Lid for a drone's slide-in battery pack, 100,000 a year. Buyers must never be able to open it. Datum: y from the tail end of the ABS case, z from its high rim.

The case is 28.5 mm wide and 88.8 mm long, with side walls of 1.3 mm. Its rim is at z 0 from y 24.2 forward and at z −9 behind y 23.5, and a solid lip closes its tail as far as y 1.6. As moulded, the rim is 0.08 mm lower and carries an energy director along both sides, a ridge 0.6 mm wide and 0.35 mm high that melts in ultrasonic welding.

Inside, a pouch cell, 25 mm wide, lies from y 24.8 to 70.8 with its top at z −1. On it is a 1.5 mm foam pad that wants squeezing by a third. A circuit board lies from y 73 to 87.5, top at z −6.6, loose on its rests; at x ±11.8, y 83.8 its face is free. Its power transistors, between x −10 and 4, y 74 and 81, get warm.

The pack slides nose first into a bay 29.2 mm wide, whose ceiling is at z 1.4.

"Never opened" rules out screws and clips. ABS on ABS welds well by ultrasound, so the lid is an ABS moulding that offers flat faces to the case's rim.

It is 1 mm thick throughout and leaves 0.4 mm under the bay's ceiling. Following the rim, it drops by 9 mm at y 22.6. The riser leans by 4°, which helps it out of the mould.

Two ribs, 0.7 mm deep, drop just inside the case's side walls, with 0.1 mm of play, and hold the lid in place while it is welded. At z 0 its underside presses the pad from 1.5 to 1.0 mm, so the cell can't rattle and still has room to swell.

Two pegs, 6.6 mm long, reach down to the board's free spots and keep it on its rests. Five slots, 1.4 × 6 mm, let out the transistors' heat; they are too narrow for a finger. A 0.5 mm chamfer along the top of the nose leads the pack into the bay.

The part in CadQuery (millimetres):

```python
"""Battery lid. It steps down behind the cell, and its low end is the floor of the bay's mouth.

Here the case's tail end is at y 0.4 and its high rim at z 31.3.
"""

import math
import cadquery as cq

SIDES = (-1, 1)
WALL = 1.1  # the drone's shell, under the pack
THIN = 1.0  # ribs
STEEP = 0.6
SEAM = 32.5
BELLY = 18.3
FLOOR = BELLY + WALL
NOSE = 128
TOUCH = 0.03  # between faces that bear on each other
BOARD = 1.0
PACK_HALF, PACK_UNDER, PACK_TOP, PACK_WALL = 14.25, FLOOR + 0.1, SEAM - 0.2, 1.0
PACK_BACK, PACK_FRONT, PACK_FACE, PACK_SIDE = 0.4, 89.2, 1.2, 1.3  # its length, and its front and side walls
MOUTH_DEEP, MOUTH_LEAN, MOUTH_BLENDS = 23, 4, (0.5, 1.3)  # where the lid steps up from the tail
PACK_NOSE_R = 1.6
LID_CHAMFER = 0.5
PACK_RIM = PACK_TOP - PACK_WALL
LIP_TOP = 23.3
LIP_INSIDE = 2
CELL_Y = 25.2
PACK_BOARD_Y = 80.65
PACK_BOARD_Z = 23.7
PACK_BOARD_TOP = PACK_BOARD_Z + BOARD
PACK_BOARD_REST = (11.8, 3.5)
PACK_VENTS, PACK_VENT_LONG = (-9, -6, -3, 0, 3), 6  # in the lid, over the transistors
VENT_WIDE = 1.4


def lean(high, draft):
    return abs(high) * math.tan(math.radians(draft))


def lid_profile():
    """The lid's upper face and the wall below it, in (y, z); the outline closes well clear of the pack."""
    top = (MOUTH_DEEP + lean(PACK_TOP - LIP_TOP, MOUTH_LEAN), PACK_TOP)
    foot = (MOUTH_DEEP, LIP_TOP)
    start = (-NOSE, 0)
    return (
        cq.Sketch()
        .polygon([start, (NOSE, 0), (NOSE, PACK_TOP), top, foot, (-NOSE, LIP_TOP), start])
        .vertices(cq.selectors.NearestToPointSelector((*foot, 0)))
        .fillet(MOUTH_BLENDS[0])
        .reset()
        .vertices(cq.selectors.NearestToPointSelector((*top, 0)))
        .fillet(MOUTH_BLENDS[1])
        .reset()
        .wires()
        .offset(-PACK_WALL, mode="s")
        .reset()
    )


# the pack's plan, narrower by the draft on its way down
spread = lean(PACK_WALL, STEEP)
plan = (
    cq.Sketch()
    .rect(2 * (PACK_HALF + spread), PACK_FRONT - PACK_BACK + 2 * spread)
    .vertices(">Y")
    .fillet(PACK_NOSE_R + spread)
    .reset()
)
lid = (
    cq.Workplane("XY", origin=(0, (PACK_BACK + PACK_FRONT) / 2, PACK_TOP))
    .placeSketch(plan)
    .extrude(PACK_UNDER - PACK_TOP, taper=STEEP)
)
lid = lid.intersect(cq.Workplane("YZ").placeSketch(lid_profile()).extrude(PACK_HALF + 1, both=True))
lid = lid.cut(cq.Workplane("XZ", origin=(0, LIP_INSIDE + TOUCH, 0)).rect(NOSE, NOSE).extrude(NOSE))

# locate it for welding
inner = PACK_HALF - PACK_SIDE - 0.1
rib_back, rib_front = CELL_Y + 0.5, PACK_FRONT - PACK_FACE - 0.6
ribs = (
    cq.Workplane("XY", origin=(0, 0, PACK_RIM))
    .pushPoints([(side * (inner - THIN / 2), (rib_back + rib_front) / 2) for side in SIDES])
    .rect(THIN, rib_front - rib_back)
    .extrude(-0.7)
)
lid = lid.union(ribs)

rests = (
    cq.Workplane("XY", origin=(0, PACK_BOARD_Y, PACK_BOARD_TOP))
    .pushPoints([(side * PACK_BOARD_REST[0], PACK_BOARD_REST[1]) for side in SIDES])
    .circle(1.6 / 2)
    .extrude(PACK_RIM - PACK_BOARD_TOP, taper=-STEEP)
)
lid = lid.union(rests)

# across the pack's front edge at the top
nose_chamfer = (
    cq.Workplane("YZ")
    .polyline([
        (PACK_FRONT - LID_CHAMFER, PACK_TOP),
        (PACK_FRONT + 0.1, PACK_TOP),
        (PACK_FRONT + 0.1, PACK_TOP - LID_CHAMFER - 0.1),
    ])
    .close()
    .extrude(PACK_HALF + 1, both=True)
)
lid = lid.cut(nose_chamfer)

vents = (
    cq.Workplane("XY", origin=(0, PACK_BOARD_Y, PACK_RIM))
    .pushPoints([(x, -PACK_VENT_LONG / 2) for x in PACK_VENTS])
    .slot2D(PACK_VENT_LONG, VENT_WIDE, 90)
    .extrude(PACK_WALL)
)
lid = lid.cut(vents)

result = lid
```
